This shaft joins a small servo motor to the strain wave reducer in a robot's wrist. All distances run back from the reducer's output face. It carries a wave generator (bore 11 mm, from 9 to 17.5), a seal lip for 10 mm (18 to 22), a 10 × 19 × 5 bearing (22 to 27), a magnet ring (bore 9, 32 to 50), an 8 × 16 × 5 bearing (58.5 to 63.5), a brake hub (bore 7, 63.5 to 73) and an encoder hub (bore 6, 75.5 to 81.5). In front it may reach to 3 mm from the output face, inside a 14 mm hole. Peak torque is 0.16 N m at up to 2,700 rpm, and the wave generator and brake must not slip. Each has a flat in its bore: the wave generator's lies 5.02 mm from the axis (11 to 17.5), the brake hub's 3.02 mm (65.5 to 73). No cable passes through. Five are needed a year.

Every part has to slide on, so the diameters fall in steps from a 13 mm collar at the front to 5.96 mm at the encoder. The collar is 2.5 mm long and stops the wave generator; it clears the 14 mm hole by 0.5 mm all round.

Bonded seats are 0.04 mm under their bores, which leaves room for adhesive. The bearing seats are 10.004 and 8.004 mm, a light press. A shoulder at 58.5 mm stops the rear bearing. Wave generator and brake also get a flat each, so torque doesn't depend on the bond alone.

Stress is no issue: at the brake seat the flat leaves a circle of 6.48 mm, and 16 × 160 / (π × 6.48³) = 3.0 MPa. The shaft stays solid, as nothing runs through it. C45 is turned from bar against the tailstock. Then the seats for wave generator, seal and bearings are ground in one holding, because the seal needs a smooth track and the rotor has to run true.

CAD program (CadQuery, mm):

```python
"""Turn rotor shaft."""

import cadquery as cq

FIT = 0.04
SMALL_SNUG = 0.004
FLAT = 0.5
BEARINGS = {688: (8, 16, 5), 6800: (10, 19, 5)}
BRAKE_L = 14
ENCODER_L = 7
WAVE_TOP = -9
SPIGOT = 2
BACK_WALL = 5.5
BACK_BOSS = 3
WINDING_GAP = 2

# The reducer
length = 20
seat = 11  # bore of the wave generator, or its input shaft

# The motor
stack = 18
turns = (19, 3)  # the end windings' inside diameter, and their length at each end
seal = 4
front, _, front_width = BEARINGS[6800]
rear, _, rear_width = BEARINGS[688]

# Along the drive
wave_end = SPIGOT + 0.5 - length
winding = turns[1] + WINDING_GAP
bearing = SPIGOT - length - seal - front_width  # back of the front bearing
iron_front = bearing - winding
back = iron_front - stack - winding - BACK_WALL  # outer face of the housing's back wall
brake = back - BRAKE_L
end = brake - ENCODER_L

# Collar, wave generator, seal and front bearing (k5), magnet ring, rear bearing (k5), brake hub and encoder disc:
# diameter, and where each ends
steps = [
    (seat + 2, WAVE_TOP),
    (seat - FIT, wave_end),
    (front + SMALL_SNUG, iron_front),
    (front - 1 - FIT, back - BACK_BOSS + rear_width),
    (rear + SMALL_SNUG, back - BACK_BOSS + 0.5),
    (rear - 1 - FIT, brake - 1),
    (rear - 2 - FIT, end),
]
chamfer = 0.2

start = WAVE_TOP + 2.5
profile = [(0, start)]
for d, level in steps:
    profile += [(d / 2, start), (d / 2, level + chamfer), (d / 2 - chamfer, level)]
    start = level
profile.append((0, end))

shaft = cq.Workplane("XZ").polyline(profile).close().revolve(360, (0, 0, 0), (0, 1, 0))

# The flats that drive the wave generator and the brake's hub
for d, z0, z1 in (
    (seat, WAVE_TOP - 1, wave_end),
    (rear - 1, back - BACK_BOSS - 1, brake - 2),
):
    flat = (
        cq.Workplane("XY")
        .box(FLAT, 20, z0 - z1, centered=(False, True, False))
        .translate((d / 2 - FLAT, 0, z1))
    )
    shaft = shaft.cut(flat)

result = shaft
```
